- Travels with the nut of a torch lifter and trips its two limit switches. Datum: the lead screw's axis (10 mm thread), z = 0 at the nut's underside.
- The nut is a block of 60 x 20 with M4 threads at (±10, 0) in its underside. Shoulder screws of 6 mm come down through it at (±20, 0); their heads hang 7 mm below and need at least 3.5 mm of free play.
- Switch plungers, 2 mm wide, are at (-57.8, 35.5), met on the way up, and (-57.8, 27.5), met on the way down. Each trip point must be adjustable.
- A rubber buffer, 15 mm wide, at (-26, 18) stops the way down with about 175 N.
- Keep clear: a side plate at x = -61, bushes of 21 mm at (0, ±30), and wires at x = -60 to -40, y below 20.
- 400 a year.

Everything this piece meets lies near one plane, so a flat plate does it: mild steel S235, 3 mm, laser cut and zinc plated. The thickness leaves the shoulder screws 7 - 3 = 4 mm of play.

Its main part copies the nut's 60 x 20, with an 11 mm hole round the screw, 4.5 mm holes for two M4 screws and 6.6 mm holes for the shoulders. From there an arm goes back to y = 40 and then left to x = -60, 1 mm short of the side plate. This hooked shape leaves the corner with the wires free and passes the bushes by 7.5 mm.

Two M3 threads at x = -57 take set screws, one facing up and one down, which set each switch's point.

The buffer presses 8 mm outside the nut, where the arm is 12 mm wide: 175 × 8 / 18 = 78 MPa, a third of the steel's yield.

The model, in CadQuery:

```python
"""Striker. Here z = 0 is the plate's own underside; the nut's underside lies on its top, at z = 3."""

import cadquery as cq

PLATE_T = 3
LIFT_LEFT = -71
LIFT_T = 10
LIFT_FACE = LIFT_LEFT + LIFT_T
YOKE_L = 60
YOKE_W = 20
SCREW_D = 10
STRIKER_SCREW_X = 10
FLOAT_SCREW_X = 20
PLUNGER_X = -2.5
SWITCH_Y = (33, 30)
TAPPET_X = -57
TAPPET_D = 3
CLEAR = {3: 3.4, 4: 4.5, 5: 5.5, 6: 6.6}

FLOAT_SCREWS, STRIKER_SCREWS = ([(side * x, 0) for side in (-1, 1)] for x in (FLOAT_SCREW_X, STRIKER_SCREW_X))
TAPPET_HOLES = [(TAPPET_X, y + way * PLUNGER_X) for y, way in zip(SWITCH_Y, (-1, 1))]

striker_outline = [
    (-YOKE_L / 2, -YOKE_W / 2),
    (YOKE_L / 2, -YOKE_W / 2),
    (YOKE_L / 2, YOKE_W / 2),
    (-18, YOKE_W / 2),
    (-18, 40),
    (LIFT_FACE + 1, 40),
    (LIFT_FACE + 1, 23),
    (-YOKE_L / 2, 23),
]

striker = (
    cq.Workplane("XY")
    .polyline(striker_outline)
    .close()
    .extrude(PLATE_T)
    .edges("|Z")
    .fillet(2)
    .faces(">Z")
    .workplane(origin=(0, 0, 0))
    .pushPoints(FLOAT_SCREWS)
    .hole(CLEAR[6])
    .pushPoints(STRIKER_SCREWS)
    .hole(CLEAR[4])
    .pushPoints([(0, 0)])
    .hole(SCREW_D + 1)
    .pushPoints(TAPPET_HOLES)
    .hole(TAPPET_D)
)

result = striker
```
